In our cup dispenser a fresh stack of paper cups drops through a table and has to land centred between three scrolls. The stack may arrive several millimetres off centre, and this part brings it in. Cups have a 72 mm rim.

Datum is the table's underside, on the drop axis. The table's hole is 88 mm, with three M3 threads around it on a 102 mm circle. The scrolls' tops are 35.2 mm below the datum, and the screw heads on them reach up to 29.5 mm below it, but stay outside a radius of 54 mm. Cups must slide without catching an edge or picking up dirt. The stack weighs under 0.2 kg. It takes 200 of these a year.

Paper rims must slide and not snag, so I choose acetal: smooth, clean and dry-running. It is turned from tube, which wastes less than solid rod for a part that is mostly hole.

The mouth is 89 mm, a little wider than the table's hole, so no ledge faces the falling rims. It narrows to 73.5 over 28.5 mm, about 15 degrees from vertical, steep enough for a light stack to slide. A straight 6 mm then holds the rim within 0.75 mm of centre.

At 34.5 mm long it ends 0.7 mm above the scrolls, so cups are guided as far down as the space allows. The outside follows the cone with a wall of 3.6 to 5 mm, and ends at 81 mm, well inside the screw heads. A flange of 112 x 6 mm takes three M3 screws from below.

CAD program (build123d, mm):

```python
"""Cup funnel. Centres a fresh stack on its way from the table to the scrolls."""

import math
from build123d import *

UP = (0, 0, 1)
DOWN = (0, 0, -1)
RIGHT = (1, 0, 0)
BACK = (0, 1, 0)
CLEAR = {3: 3.4, 4: 4.5, 5: 5.5, 6: 6.6, 8: 9}
FLANGE_T = 6
DROP_D, FUNNEL_BORE, FUNNEL_L, FUNNEL_FLANGE, FUNNEL_PCD = 88, 73.5, 34.5, 112, 102
THROAT_D = 81


def at(x=0, y=0, z=0, up=UP, east=None):
    """A place whose own z points along up, and its own x along east."""
    return Plane((x, y, z), x_dir=east or (BACK if abs(up[0]) > 0.9 else RIGHT), z_dir=up).location


def polar(radius, angle, centre=(0, 0)):
    return centre[0] + radius * math.cos(math.radians(angle)), centre[1] + radius * math.sin(math.radians(angle))


def circle_of(diameter, count, start=0, centre=(0, 0)):
    return [polar(diameter / 2, start + 360 * k / count, centre) for k in range(count)]


def rods(diameter, starts, way, length, mode=Mode.ADD):
    with Locations(*[at(*p, up=way) for p in starts]):
        Cylinder(diameter / 2, length, align=(Align.CENTER, Align.CENTER, Align.MIN), mode=mode)


def holes(diameter, starts, way=UP, depth=8):
    rods(diameter, starts, way, depth, Mode.SUBTRACT)


def turned(profile, mode=Mode.ADD):
    """Revolves a profile of (diameter, z) points about z."""
    with BuildSketch(Plane.XZ) as section:
        Polygon(*[(d / 2, z) for d, z in profile], align=None)
    revolve(section.sketch, Axis.Z, mode=mode)


with BuildPart() as funnel:
    turned([(DROP_D + 1, 0), (FUNNEL_BORE, 6 - FUNNEL_L), (FUNNEL_BORE, -FUNNEL_L), (THROAT_D, -FUNNEL_L), (DROP_D + 5, -FLANGE_T), (FUNNEL_FLANGE, -FLANGE_T), (FUNNEL_FLANGE, 0)])
    holes(CLEAR[3], circle_of(FUNNEL_PCD, 3, 30), DOWN, FLANGE_T)

result = funnel.part
```
